Padding is needed between a calf and the rigid cuff of an ankle exoskeleton, for 20 wearers a year, each with a cast of the leg. The cuff stands 7.5 mm off the skin; from the ankle axis (y forward, z up), its rear band runs from z 264 to 332 and its uprights go down to z 12, and inside it a metal truss stands 4.2 mm proud, with struts at y -6 to 11 and a cross-piece at z 283 to 295, from which lugs rise round two of the fasteners, to z 328.5 at the back and z 302.5 on the lateral side. A hinge leaf up to 16 mm wide occupies each upright below z 34, nut flanges of 12 mm (middle of the back, z 322) and 10 mm (medial, y 2, z 208 and 296) and a 7.6 mm screw head (lateral, y -34, z 297) must stay within reach from inside, and the padding meets sweat all day. The foot's own hinge leaves swing up behind the ankle axis until the toes point 30° down.

The wearer should feel one smooth surface, though metal stands out of the cuff. Closed-cell foam is soft and does not soak up sweat. It is heat-formed between the leg's cast and a matching cavity, which gives both faces in one pressing.

The foam fills the 7.5 mm to the skin. Over the truss it is recessed and still 3.3 mm thick, with at least 0.8 mm of play round the metal so that it beds down without a ridge. In two places the recess is wider and the foam bridges a hollow: on the lateral half of the band it runs 8 to 10 mm above the cross-piece, level with the lug there, and in front of the struts it runs out to the edge.

At the rear edges and under the band it stands 2.5 mm past the cuff, so that no plastic edge touches the calf. Below z 38 it keeps only to the rear of y -13, which clears the cuff's hinge leaf. Its lower ends stop at z 15, which clears the foot's leaf by nearly 2 mm with the toes 30° down. If they too stood 2.5 mm past the cuff, they would reach z 9.5, and beyond about 20° toes-down that leaf would press up to 1.8 mm into them. So the cuff's last 3 mm are bare there, 7.5 mm off the skin. Holes 1 mm wider than the nuts' flanges, and a 9 mm one for the screw, leave the fasteners sunk below the skin side but open to a tool.

The model, in CadQuery:

```python
"""Shank liner."""

import math
import cadquery as cq

DRAFT_ANGLE = 1.5  # the shells slide off the positive
DRAFT = math.tan(math.radians(DRAFT_ANGLE))
LEG_EASE = 12  # each turn of a contour is blended over twice this height
HINGE_HALF = 51.5
LATERAL = [(0, HINGE_HALF), (46, HINGE_HALF), (74, 49), (128, 57.5), (182, 58.5), (235, 61), (314, 61), (340, 54)]  # z, half width
MEDIAL = [(0, HINGE_HALF), (46, HINGE_HALF), (85, 50), (135, 50), (185, 58.5), (235, 68.5), (312, 68.5), (340, 58)]
WIDTHS = {-1: LATERAL, 1: MEDIAL}
CALF_BACK = [(0, 62), (308, 62), (351, 52)]  # its top leans in
CALF_FRONT, CALF_CORNER = 21, 0.39  # the corners' radius as a share of the width
UPRIGHT_FOOT, BAND_BOTTOM, BAND_TOP = 12, 264, 332
LATERAL_FRONT = [(-50, BAND_TOP, 40), (13, 312, 18), (13, 235, 200), (14, 150, 200), (13, UPRIGHT_FOOT, 6)]
LATERAL_REAR = [(-17, UPRIGHT_FOOT, 6), (-16, 70, 150), (-10, 130, 150), (-11, 200, 60), (-17, 250, 20), (-42, BAND_BOTTOM, 40)]
MEDIAL_FRONT = [(-30, BAND_TOP, 60), (14, 324, 14), (14, 150, 200), (13, UPRIGHT_FOOT, 6)]
MEDIAL_REAR = [(-20, UPRIGHT_FOOT, 7), (-21, 100, 200), (-28, 200, 100), (-38, 252, 20), (-52, BAND_BOTTOM, 14)]
TRIM_REACH = 95
LINER, LINER_PLAY = 7.5, 0.8  # it is recessed over the truss
LINER_SHOWS = 2.5  # it stands out at the rear edges
LINER_NOTCH = (-13, 38)  # clear of the cuff's hinge leaf
LINER_FOOT = 15  # clear of the foot's hinge leaf, which swings up behind the ankle axis
TRUSS_THICK, TRUSS_GLUE = 4, 0.2  # an elastic glue, which lets the thin frame follow the metal
TRUSS_IN = TRUSS_THICK + TRUSS_GLUE
STRUT_REAR = -4.5
YOKE_LAP = (274, 2)
YOKE_LOW = 283
YOKE_HIGH = 295
YOKE_FILLET = 3.5
MOUNT_TAB, BUCKLE_TAB = 13, 11
SHIN_SCREWS = [(2, 208), (2, 296)]  # y, z on the medial side
HEAD_SEAT_D = 8.4
MOUNT_HEIGHT = 322
BUCKLE_AT = (-34, 297)
SLEEVES = {4: (5.2, 10, 1.2), 5: (6.2, 12, 1.4)}  # sleeve nuts by thread: barrel, flange, flange's thickness
SIDES = (-1, 1)


def contour(rows, at, ease):
    """The value of a table of straight runs whose corners are blended over twice ease."""
    slopes = [(b[1] - a[1]) / (b[0] - a[0]) for a, b in zip(rows, rows[1:])]
    value = rows[0][1] + slopes[0] * (at - rows[0][0])
    for (corner, _), before, after in zip(rows[1:], slopes, slopes[1:]):
        past = at - corner
        value += (after - before) * (max(past, 0) if abs(past) >= ease else (past + ease) ** 2 / (4 * ease))
    return value


def steps(first, last, count):
    return [first + (last - first) * k / count for k in range(count + 1)]


def calf_corner(side, z):
    """Centre and radius of the round between one side of the shank frame and its back."""
    radius = CALF_CORNER * (contour(LATERAL, z, LEG_EASE) + contour(MEDIAL, z, LEG_EASE))
    y = radius - contour(CALF_BACK, z, LEG_EASE)
    x = side * ((contour(WIDTHS[side], z, LEG_EASE) - radius) * math.hypot(1, DRAFT) + DRAFT * y)
    return cq.Vector(x, y, z), radius


def calf(z, turn):
    """The inside of the shank frame: a straight side from turn -30 to 0, a round corner, and a flat back whose middle is at 90."""
    side, turn = (1, turn) if turn < 90 else (-1, 180 - turn)
    centre, radius = calf_corner(side, z)
    arc, flat = radius * math.radians(90 - DRAFT_ANGLE), abs(centre.x - calf_corner(-side, z)[0].x) / 2
    run = max(turn, 0) / 90 * (arc + flat)
    angle = math.radians(DRAFT_ANGLE) + min(run, arc) / radius
    rim = centre + cq.Vector(side * radius * math.cos(angle), -radius * math.sin(angle), 0)
    forward = (CALF_FRONT - rim.y) * max(-turn, 0) / 30
    return rim + cq.Vector(side * (DRAFT * forward - max(run - arc, 0)), forward, 0)


def outward(level, turn):
    up, around = calf(level + 0.01, turn) - calf(level - 0.01, turn), calf(level, turn + 0.01) - calf(level, turn - 0.01)
    return up.normalized().cross(around.normalized()).normalized()


LEVELS, TURNS = steps(0, 342, 38), steps(-30, 210, 24)


def positive(grown=0.0):
    """The form that the shell is made on, grown by a layer, lofted through U-shaped sections."""
    sections = []
    for level in LEVELS:
        points = [calf(level, turn) + outward(level, turn) * grown for turn in TURNS]
        if level in (LEVELS[0], LEVELS[-1]):
            points = [cq.Vector(p.x, p.y, points[0].z) for p in points]
        sections.append(cq.Wire.assembleEdges([cq.Edge.makeSpline(points, parameters=TURNS), cq.Edge.makeLine(points[-1], points[0])]))
    return cq.Solid.makeLoft(sections)


def rounded(corners):
    """A closed outline from corners given as x, y and radius."""
    face = cq.Face.makeFromWires(cq.Wire.makePolygon([cq.Vector(x, y, 0) for x, y, _ in corners], close=True))
    for x, y, radius in corners:
        if radius:
            corner = min(face.Vertices(), key=lambda v: math.hypot(v.X - x, v.Y - y))
            face = face.fillet2D(radius, [corner])
    return face.outerWire()


def shank_trim(side):
    """The side view of the liner's lateral (-1) or medial (1) half."""
    front, rear = (LATERAL_FRONT, LATERAL_REAR) if side < 0 else (MEDIAL_FRONT, MEDIAL_REAR)
    rear = [(y - LINER_SHOWS, z - LINER_SHOWS, radius) for y, z, radius in rear]
    front = [*front[:-1], (front[-1][0], LINER_NOTCH[1], 4), (*LINER_NOTCH, 2), (LINER_NOTCH[0], LINER_FOOT, 1)]
    rear[0] = (rear[0][0], LINER_FOOT, 3)
    return rounded([(-TRIM_REACH, BAND_TOP, 0), *front, *rear, (-TRIM_REACH, BAND_BOTTOM - LINER_SHOWS, 0)])


def trimmed(outline):
    """The room inside the trim lines of both sides."""
    lateral, medial = [
        cq.Workplane("YZ").placeSketch(cq.Sketch().face(outline(side))).extrude(side * TRIM_REACH)
        for side in SIDES
    ]
    return lateral.union(medial)


def turn_at(level, side, value, axis=1):
    """Where a section passes a given y (or x) on one side."""
    low, high = (-40, 90) if side > 0 else (220, 90)
    if axis == 0:
        low, high = 0, 180
    rising = calf(level, high).toTuple()[axis] > calf(level, low).toTuple()[axis]
    for _ in range(30):
        middle = (low + high) / 2
        low, high = (middle, high) if (calf(level, middle).toTuple()[axis] < value) == rising else (low, middle)
    return low


def seat(z, turn):
    """The plane that touches the shell from outside."""
    return cq.Plane(origin=calf(z, turn), normal=outward(z, turn))


def mount_seat():
    return seat(MOUNT_HEIGHT, turn_at(MOUNT_HEIGHT, 0, 0, axis=0))


def buckle_seat():
    return seat(BUCKLE_AT[1], turn_at(BUCKLE_AT[1], -1, BUCKLE_AT[0]))


def shin_seats():
    return [seat(z, turn_at(z, 1, y)) for y, z in SHIN_SCREWS]


def liner_holes():
    """The nuts and the screw lie sunk in the liner, where they can be reached."""
    return [(mount_seat(), SLEEVES[5][1] + 1), (buckle_seat(), HEAD_SEAT_D + 0.6), *((plane, SLEEVES[4][1] + 1) for plane in shin_seats())]


def recess_trim(side):
    """The side view of a strut and of half the yoke."""
    rear = STRUT_REAR - DRAFT * contour(WIDTHS[side], YOKE_LOW, 0) - LINER_PLAY
    neck, low, top = calf_corner(side, YOKE_LOW)[0].y - 2, YOKE_LOW - LINER_PLAY, BUCKLE_AT[1] + BUCKLE_TAB / 2 + LINER_PLAY
    band = top if side < 0 else YOKE_HIGH + LINER_PLAY
    back = [(-TRIM_REACH, band + DRAFT * TRIM_REACH), (-TRIM_REACH, low - DRAFT * TRIM_REACH)]
    points = [(rear, 0), (CALF_FRONT, 0), (CALF_FRONT, top), (rear, top), (neck, band), *back, (neck, low), (rear, YOKE_LAP[0])]
    return cq.Wire.makePolygon([cq.Vector(y, z, 0) for y, z in points], close=True)


def tab_outline(wide, hole, left, right, root):
    """A length of the yoke, with a tab that rises round a hole from the two ends of its root."""
    half, top = wide / 2, hole + wide / 2
    return rounded([(left, YOKE_LOW, 0), (right, YOKE_LOW, 0), (right, YOKE_HIGH, 0), (root[1], YOKE_HIGH, YOKE_FILLET), (half, top, half - 1),
                    (-half, top, half - 1), (root[0], YOKE_HIGH, YOKE_FILLET), (left, YOKE_HIGH, 0)])


def yoke_outline():
    """The yoke's flat back with its lug."""
    left, right = (calf_corner(side, YOKE_LOW)[0].x for side in SIDES)
    return tab_outline(MOUNT_TAB, MOUNT_HEIGHT, left, right, (-MOUNT_TAB / 2, right - YOKE_FILLET))


def liner_recess():
    back = cq.Sketch().face(yoke_outline().offset2D(LINER_PLAY)[0])
    return (
        trimmed(recess_trim)
        .union(cq.Workplane("XZ").placeSketch(back).extrude(TRIM_REACH))
        .cut(cq.Workplane(obj=positive(-TRUSS_IN)))
    )


liner = (
    cq.Workplane(obj=positive())
    .intersect(trimmed(shank_trim))
    .cut(cq.Workplane(obj=positive(-LINER)))
    .cut(liner_recess())
)
for plane, diameter in liner_holes():
    liner = liner.cut(cq.Workplane(plane).workplane(offset=-LINER - 2).circle(diameter / 2).extrude(LINER + 4))

result = liner
```
